A hand-turned steel screw, Tr 24 x 5, raises a granulator's heavy lid, and this piece, of which 25 are needed a year, joins the screw to the lid. It sits between two lid plates, each 15.9 mm thick and 52 mm apart with a 50 mm hole, and must turn about 37 degrees in those holes as the lid tilts, while the screw passes through it midway between the plates and square to the holes' axis. The pull is up to 7.6 kN, the screw turns slowly under full load in dusty air, and grease has to reach its thread from outside.

One piece has to be both a pivot and a nut, and both surfaces slide on steel. Phosphor bronze does this without seizing.

It is a barrel 49.8 mm in diameter and 100 mm long, with 0.2 mm of play in the plates' holes. A groove near each end takes a standard 50 mm circlip outside the plates, with 1 mm of play at each end.

Two flats, 34 mm apart, give the thread square faces and a length of 34 mm, almost seven turns. Each turn bears on about 169 mm², so the pressure is 7600 / (6.8 × 169) = 6.6 MPa. Beside the thread the barrel bends with 3.8 kN × 34 mm = 129 N m, or about 40 MPa.

A 5 mm hole runs from one end to the thread, tapped M6 at its mouth for a grease nipple.

The barrel is turned from bar and the flats are milled. Then it is chucked crosswise to bore and cut the thread.

The part in CadQuery (millimetres):

```python
"""Jack nut."""

import math
import cadquery as cq

T16 = 15.88
PLAY = 0.2
END_PLAY = 1
JACK_GAP = 52
BARREL_D, BARREL_FLATS, BARREL_FACE = 50, 34, 48
JACK_PITCH = 5
NUT_BORE = 19
NUT_ROOT = 24.5
JACK_TIP = 1.8
JACK_FLANK = 15
CLIP = {22: (21, 1.3, 1.2, 4.2), 25: (23.9, 1.3, 1.2, 4.4), 50: (47, 2.15, 2, 6.9)}  # DIN 471: groove diameter and width, thickness, lug


def clip_groove(d, z):
    """Points of a half section, going up through the groove for a DIN 471 circlip."""
    r, (groove, wide) = (d - PLAY) / 2, CLIP[d][:2]
    return [(r, z), (groove / 2, z), (groove / 2, z + wide), (r, z + wide)]


BARREL_X = JACK_GAP / 2 + T16 + END_PLAY
BARREL = [*clip_groove(BARREL_D, BARREL_X), ((BARREL_D - PLAY) / 2, BARREL_X + 6), ((BARREL_D - PLAY) / 2 - 1, BARREL_X + 7), (0, BARREL_X + 7)]
BARREL = [(r, -z) for r, z in BARREL[::-1]] + BARREL


def barrel(bore):
    flats = (
        cq.Workplane("XY")
        .pushPoints([(0, s * BARREL_FLATS) for s in (-1, 1)])
        .box(BARREL_D, BARREL_FLATS, BARREL_FACE)
    )
    return (
        cq.Workplane("XZ")
        .polyline(BARREL)
        .close()
        .revolve(360, (0, 0, 0), (0, 1, 0))
        .cut(flats)
        .cut(cq.Workplane("XZ").circle(bore / 2).extrude(BARREL_D / 2, both=True))
    )


def groove_turn(root, clear):
    """One turn of the trapezoidal thread's groove, from its root's diameter to one that is clear of the crest."""
    wide = JACK_TIP / 2 + abs(clear - root) / 2 * math.tan(math.radians(JACK_FLANK))
    path = cq.Wire.makeHelix(JACK_PITCH, JACK_PITCH, root / 2)
    return (
        cq.Workplane("XZ")
        .polyline([(root / 2, -JACK_TIP / 2), (clear / 2, -wide), (clear / 2, wide), (root / 2, JACK_TIP / 2)])
        .close()
        .sweep(path, isFrenet=True)
    )


NUT_START = JACK_PITCH / 2

turn = groove_turn(NUT_ROOT, NUT_BORE - 1).val()
nut = barrel(NUT_BORE)
for k in range(-5, 4):
    place = cq.Plane(origin=(0, NUT_START + k * JACK_PITCH, 0), xDir=(0, 0, 1), normal=(0, 1, 0))
    nut = nut.cut(cq.Workplane(obj=turn.moved(cq.Location(place))))

bottom = cq.Workplane("XY", origin=(0, 0, BARREL[0][1]))
nut = nut.cut(bottom.circle(6 / 2).extrude(8))  # for the grease nipple
nut = nut.cut(bottom.circle(5 / 2).extrude(-BARREL[0][1]))

result = nut
```
